Body of a bench mixer whose rotor turns between two towers. Datum: bench z = 0, middle of the length x = 0, middle of the depth y = 0.

- Rotor: axis at y = 0, z = 146; sweeps a radius of 76 from x = -201 to 126, and of 72 beyond that, out to x = -204 and 130; keep 10 mm clear.
- Left bearing seat: M14 thread, 20 mm flange against x = -229.5; its 17 mm nut behind the wall can't be reached with a spanner.
- Gear motor on a plate behind x = 164, reaching to x = 229; 12 mm boss on the axis; M3 screws at (y, z) = (0, 168.5) and (±15.5, 153), with 11 mm washers.
- Potentiometer: M7 bush at x = 204, y = 36, on a board whose upper face lies at z = 175, with two 2.9 mm screws at (x, y) = (175.5, 50.5) and (218.5, 24.5).
- Switch 19.2 x 13 and 12 mm socket on the right end.
- Base below z = 23: six 3.5 mm screws and a hook.
- Drips, ethanol, 5 to 40 °C; whole mixer under 2 kg.
- 3,000 a year; one mould slide at most.

The towers, the trough and the covers over the electrics can be one skin, so drips find no joint on top. I mould it in ABS, 3 mm thick, cored from below, with 4.5° of draft outside.

The trough's floor lies at z = 44 and sweeps into the towers with radii of 54 and 68, which keeps the turning tubes clear. The faces for seat and motor are upright, and run out upward so that the mould can draw. Their holes face into the trough and would need extra slides, so they are drilled. The one slide forms the sunk switch panel and the hook's window.

In the left tower two ribs keep the nut from turning and a third stops it at the right height. Screw bosses hang from the trough's underside, where they stay short. A ring 3 mm high around the potentiometer's hole keeps spills out.

CAD program (FreeCAD, mm):

```python
"""Housing."""

import math
import FreeCAD as App
import Part
from FreeCAD import Vector

LENGTH, DEPTH = 530, 150
RIM_Z, TROUGH_Z, TOP_Z = 21, 44, 188
END_R, CORNER_R, EDGE_R, DRAFT = 150, 58, 7, 4.5
LEFT_X, RIGHT_X, LEAN = -230, 161.5, 5  # the towers' inner walls at the top
LEFT_R, RIGHT_R = 54, 68  # their sweep into the trough
AXIS_Z = 146
SEAT_X, SEAT_PAD_R = -229.5, 14  # pad for the idler seat
MOTOR_X, MOTOR_PAD_R = 161, 23  # pad for the gear motor
LEAST_DRAFT = 0.6  # on pads, bosses and small mouldings
KNOB_X, KNOB_Y = 204, 36
SCALE_R, SCALE_W = 20, 2.5
DAM_D, DAM_T, DAM_H = 20, 1.5, 3  # keeps spills from the hole under the knob
WALL, REBATE, REBATE_H = 3, 1.5, 2
JOINT_Z = RIM_Z + REBATE_H
SCREW_XS, SCREW_Y = (-175, -40, 95), 50
SCREWS = [(x, y) for x in SCREW_XS for y in (-SCREW_Y, SCREW_Y)]
BOSS_D, BOSS_PILOT, RIB, RIB_Z = 7, 2.9, 1.4, 32
PANEL_Z, PANEL_SINK, PANEL_T, PANEL_W, PANEL_H = 90, 1.5, 2, 26, 60  # on the drive tower's end
SWITCH_UP, SOCKET_UP = 13, -16
CATCH_Z, CATCH_W, CATCH_H = 40, 14, 5.5  # window under the panel for the base's hook
GUIDE_Z, GUIDE_DEPTH, GUIDE_PLAY = 135, 3.5, 0.3  # ribs in the idler tower that hold the seat's nut
HOOK_GAP = 0.6
M3_CLEAR = 3.4
SEAT_D = 20
SEAT_THREAD = 14
SEAT_NUT = 17
POT_H = 10
POT_BUSH = 7
BOARD_T = 1.6
BOARD_SCREWS, BOARD_BOSS_D, BOARD_PILOT = [(-28.5, 14.5), (14.5, -11.5)], 6, 2.4
BOARD_Z = TOP_Z - WALL - POT_H - BOARD_T
MOTOR_OFF = 7
MOTOR_BOSS = 12
MOTOR_RING = 31
BOSS_HOLE = MOTOR_BOSS + 0.3
WASHER_D = 11


def on_ring(*angles):
    return [(MOTOR_OFF + MOTOR_RING / 2 * math.cos(math.radians(a)), MOTOR_RING / 2 * math.sin(math.radians(a))) for a in angles]


PLATE_SCREWS = on_ring(0, 90, 270)
SWITCH_CUT = (19.2, 13)
JACK_D = 12
JACK_FLATS = 11


def tan(degrees):
    return math.tan(math.radians(degrees))


def plane(origin, x_dir, z_dir):
    """The placement that takes XY to the plane."""
    return App.Placement(origin, App.Rotation(x_dir, z_dir.cross(x_dir), z_dir, "ZXY"))


def outline(*runs):
    """A closed wire of lines (two points) and arcs (three points)."""
    return Part.Wire([(Part.LineSegment if len(run) == 2 else Part.Arc)(*run).toShape() for run in runs])


PANEL = plane(Vector(LENGTH / 2 - (PANEL_Z - RIM_Z) * tan(DRAFT), 0, PANEL_Z), Vector(-tan(DRAFT), 0, 1), Vector(1, 0, tan(DRAFT)))
PANEL = PANEL * App.Placement(Vector(0, 0, -PANEL_SINK), App.Rotation())
PADS = [(SEAT_X, 1, AXIS_Z, SEAT_PAD_R, [(0, AXIS_Z)], SEAT_D + 0.5),
        (MOTOR_X, -1, AXIS_Z + MOTOR_OFF, MOTOR_PAD_R, [(y, AXIS_Z + z) for z, y in PLATE_SCREWS], WASHER_D + 1)]
WALL_HOLES = [(Vector(SEAT_X, 0, AXIS_Z), Vector(-1, 0, 0), SEAT_THREAD + 0.2), (Vector(MOTOR_X, 0, AXIS_Z), Vector(1, 0, 0), BOSS_HOLE)]
WALL_HOLES += [(Vector(MOTOR_X, y, AXIS_Z + z), Vector(1, 0, 0), M3_CLEAR) for z, y in PLATE_SCREWS]
HOOK_X = LENGTH / 2 - WALL - (CATCH_Z - RIM_Z) * tan(DRAFT) - HOOK_GAP  # the outer face of the hook's arm


def footprint(inset, z):
    """Straight sides, bowed ends and round corners."""
    # the corners' centres stay put whatever the inset
    y = DEPTH / 2 - CORNER_R
    reach = math.sqrt((END_R - CORNER_R) ** 2 - y ** 2)
    x = LENGTH / 2 - END_R + reach
    r = CORNER_R - inset
    turn = math.atan2(y, reach)
    end, mid, side = [(x + r * math.cos(a), y + r * math.sin(a)) for a in (turn, (turn + math.pi / 2) / 2, math.pi / 2)]
    tip = (LENGTH / 2 - inset, 0)

    def at(point, way_x, way_y):
        return Vector(way_x * point[0], way_y * point[1], z)

    return outline(
        (at(end, 1, -1), at(tip, 1, 1), at(end, 1, 1)),
        (at(end, 1, 1), at(mid, 1, 1), at(side, 1, 1)),
        (at(side, 1, 1), at(side, -1, 1)),
        (at(side, -1, 1), at(mid, -1, 1), at(end, -1, 1)),
        (at(end, -1, 1), at(tip, -1, 1), at(end, -1, -1)),
        (at(end, -1, -1), at(mid, -1, -1), at(side, -1, -1)),
        (at(side, -1, -1), at(side, 1, -1)),
        (at(side, 1, -1), at(mid, 1, -1), at(end, 1, -1)))


def rounded_rectangle(length, width, r):
    """Centred on the origin in XY."""
    x, y = length / 2, width / 2
    k = r * (1 - math.sqrt(0.5))
    return outline(
        (Vector(-x + r, -y), Vector(x - r, -y)),
        (Vector(x - r, -y), Vector(x - k, -y + k), Vector(x, -y + r)),
        (Vector(x, -y + r), Vector(x, y - r)),
        (Vector(x, y - r), Vector(x - k, y - k), Vector(x - r, y)),
        (Vector(x - r, y), Vector(-x + r, y)),
        (Vector(-x + r, y), Vector(-x + k, y - k), Vector(-x, y - r)),
        (Vector(-x, y - r), Vector(-x, -y + r)),
        (Vector(-x, -y + r), Vector(-x + k, -y + k), Vector(-x + r, -y)))


def shell_form(inset):
    """The solid U of the housing, inset from its outer skin."""
    run = (TOP_Z - TROUGH_Z) * tan(LEAN)
    levels = (RIM_Z, (RIM_Z + TOP_Z) / 2, TOP_Z - inset)
    form = Part.makeLoft([footprint(inset + (z - RIM_Z) * tan(DRAFT), z) for z in levels], True, False)

    corners = [(LEFT_X - inset, TOP_Z), (LEFT_X + run - inset, TROUGH_Z - inset), (RIGHT_X - run + inset, TROUGH_Z - inset), (RIGHT_X + inset, TOP_Z)]
    points = [Vector(x, -DEPTH, z) for x, z in corners]
    trough = Part.Face(Part.makePolygon(points + points[:1])).extrude(Vector(0, 2 * DEPTH, 0))
    for (x, z), r in ((corners[1], LEFT_R + inset), (corners[2], RIGHT_R + inset)):
        trough = trough.makeFillet(r, [e for e in trough.Edges if (e.CenterOfMass - Vector(x, 0, z)).Length < 0.01])
    form = form.cut(trough)

    raised = [e for e in form.Edges if e.BoundBox.ZMin > RIM_Z + 1]
    # the lines across the trough, where its sweeps begin and end, stay as they are
    edges = [e for e in raised if not (e.BoundBox.XLength < 0.1 and e.CenterOfMass.z < AXIS_Z)]
    form = form.makeFillet(EDGE_R - inset, edges)

    for x, way, z, r, seats, seat_d in PADS:
        face_x = x - way * inset
        # a U that runs out at the top: two circles and their common tangents
        low, high = r + inset, r + inset + 1
        s = 1 / (2 * r)
        c = math.sqrt(1 - s ** 2)
        low_x, low_y = low * c, -r - low * s
        high_x, high_y = high * c, r - high * s
        pad = outline(
            (Vector(-low_x, low_y), Vector(0, -r - low), Vector(low_x, low_y)),
            (Vector(low_x, low_y), Vector(high_x, high_y)),
            (Vector(high_x, high_y), Vector(0, r + high), Vector(-high_x, high_y)),
            (Vector(-high_x, high_y), Vector(-low_x, low_y)))
        pad = Part.Face(pad).extrude(Vector(0, 0, way * 15))
        place = plane(Vector(face_x, 0, z + r), Vector(0, 1, 0), Vector(1, 0, way * tan(LEAST_DRAFT)))
        form = form.cut(pad.transformed(place.toMatrix()))
        for seat_y, seat_z in seats:  # upright seats, which run out upward too
            left, right, top = seat_y - seat_d / 2, seat_y + seat_d / 2, seat_z + r + 2
            seat = outline(
                (Vector(face_x, left, seat_z), Vector(face_x, seat_y, seat_z - seat_d / 2), Vector(face_x, right, seat_z)),
                (Vector(face_x, right, seat_z), Vector(face_x, right, top)),
                (Vector(face_x, right, top), Vector(face_x, left, top)),
                (Vector(face_x, left, top), Vector(face_x, left, seat_z)))
            form = form.cut(Part.Face(seat).extrude(Vector(way, 0, 0)))
    return form


def housing_outside():
    knob = Vector(KNOB_X, KNOB_Y, TOP_Z)
    outside = shell_form(0).cut(Part.makeCylinder(POT_BUSH / 2 + 0.15, WALL, knob - Vector(0, 0, WALL)))
    dam = Part.makeCylinder(DAM_D / 2, DAM_H, knob).cut(Part.makeCylinder(DAM_D / 2 - DAM_T, DAM_H, knob))
    outside = outside.fuse(dam)

    # the speed dial's mark
    def spot(r, angle):
        return knob + Vector(r * math.cos(angle), r * math.sin(angle), 0)

    start, mid, end = [math.radians(a) for a in (130, 130 + 85 / 2, 130 + 85)]
    inner, outer = SCALE_R - SCALE_W / 2, SCALE_R + SCALE_W / 2
    cap_r, cap = math.hypot(SCALE_R, SCALE_W / 2), math.atan(SCALE_W / 2 / SCALE_R)
    mark = outline(
        (spot(outer, start), spot(outer, mid), spot(outer, end)),
        (spot(outer, end), spot(cap_r, end + cap), spot(inner, end)),
        (spot(inner, end), spot(inner, mid), spot(inner, start)),
        (spot(inner, start), spot(cap_r, start - cap), spot(outer, start)))
    return outside.cut(Part.Face(mark).extrude(Vector(0, 0, -0.3)))


def housing_room():
    """The hollow of the housing, less its bosses and ribs"""
    room = shell_form(WALL)
    beyond = Part.makeBox(2 * DEPTH, 2 * DEPTH, 50, Vector(-DEPTH, -DEPTH, -PANEL_T))
    room = room.cut(beyond.transformed(PANEL.toMatrix()))

    for x in SCREW_XS:
        low, high = RIB / 2, RIB / 2 + 25 * tan(0.5)
        points = [Vector(x + dx, -DEPTH / 2, z) for dx, z in ((-low, RIB_Z), (low, RIB_Z), (high, RIB_Z + 25), (-high, RIB_Z + 25))]
        room = room.cut(Part.Face(Part.makePolygon(points + points[:1])).extrude(Vector(0, DEPTH, 0)))

    # the nut slides up between two ribs and stops at a third
    for ys, z in (([side * (SEAT_NUT / 2 + GUIDE_PLAY + RIB / 2) for side in (-1, 1)], GUIDE_Z), ([0], AXIS_Z + SEAT_NUT / math.sqrt(3) + GUIDE_PLAY)):
        for y in ys:
            sections = []
            for level in (z, TOP_Z):
                grow = (level - z) * tan(LEAST_DRAFT)
                dx, dy = GUIDE_DEPTH + grow, RIB / 2 + grow
                points = [Vector(SEAT_X - WALL + i * dx, y + j * dy, level) for i, j in ((-1, -1), (1, -1), (1, 1), (-1, 1))]
                sections.append(Part.makePolygon(points + points[:1]))
            room = room.cut(Part.makeLoft(sections, True, True))

    board_screws = [(KNOB_X + x, KNOB_Y + y) for x, y in BOARD_SCREWS]
    for places, z, ceiling, d, pilot in ((SCREWS, JOINT_Z, TROUGH_Z - WALL, BOSS_D, BOSS_PILOT), (board_screws, BOARD_Z + BOARD_T, TOP_Z - WALL, BOARD_BOSS_D, BOARD_PILOT)):
        high = ceiling - z
        for x, y in places:
            at = Vector(x, y, z)
            room = room.cut(Part.makeCone(d / 2, d / 2 + 2 * high * tan(LEAST_DRAFT), 2 * high, at))
            room = room.fuse(Part.makeCone(pilot / 2, pilot / 2 - high * tan(LEAST_DRAFT), high, at))

    rebate = Part.makeLoft([footprint(REBATE, RIM_Z), footprint(REBATE + REBATE_H * tan(2), JOINT_Z)], True, True)
    return room.fuse(rebate)


def panel_openings():
    """The sunk panel on the tower's end, with the cut-outs for switch and socket"""
    sunk = Part.Face(rounded_rectangle(PANEL_H, PANEL_W, 4)).transformed(PANEL.toMatrix())

    r, y = JACK_D / 2 + 0.2, (JACK_FLATS + 0.2) / 2
    x = math.sqrt(r ** 2 - y ** 2)
    socket = outline(
        (Vector(SOCKET_UP + x, -y), Vector(SOCKET_UP + r, 0), Vector(SOCKET_UP + x, y)),
        (Vector(SOCKET_UP + x, y), Vector(SOCKET_UP - x, y)),
        (Vector(SOCKET_UP - x, y), Vector(SOCKET_UP - r, 0), Vector(SOCKET_UP - x, -y)),
        (Vector(SOCKET_UP - x, -y), Vector(SOCKET_UP + x, -y)))

    x, y = (SWITCH_CUT[0] + 0.2) / 2, SWITCH_CUT[1] / 2
    points = [Vector(SWITCH_UP + i * x, j * y) for i, j in ((-1, -1), (1, -1), (1, 1), (-1, 1))]
    switch = Part.makePolygon(points + points[:1])

    through = Vector(-PANEL_T / math.cos(math.radians(DRAFT)), 0, 0)
    cuts = [Part.Face(wire).transformed(PANEL.toMatrix()).extrude(through) for wire in (socket, switch)]
    return sunk.extrude(Vector(50, 0, 0)).fuse(cuts)


def catch_window():
    grow = 50 * tan(LEAST_DRAFT)
    near = rounded_rectangle(CATCH_W, CATCH_H, 0.5)
    far = rounded_rectangle(CATCH_W + 2 * grow, CATCH_H + 2 * grow, 0.5 + grow).translated(Vector(0, 0, 50))
    place = plane(Vector(HOOK_X - 1, 0, CATCH_Z + CATCH_H / 2), Vector(0, 1, 0), Vector(1, 0, 0))
    return Part.makeLoft([near, far], True, True).transformed(place.toMatrix())


housing = housing_outside().cut(housing_room())
housing = housing.cut(panel_openings()).cut(catch_window())
for at, way, d in WALL_HOLES:
    housing = housing.cut(Part.makeCylinder(d / 2, 2 * WALL + 1, at - way * (WALL + 0.5), way))

result = housing
Part.show(result)
```
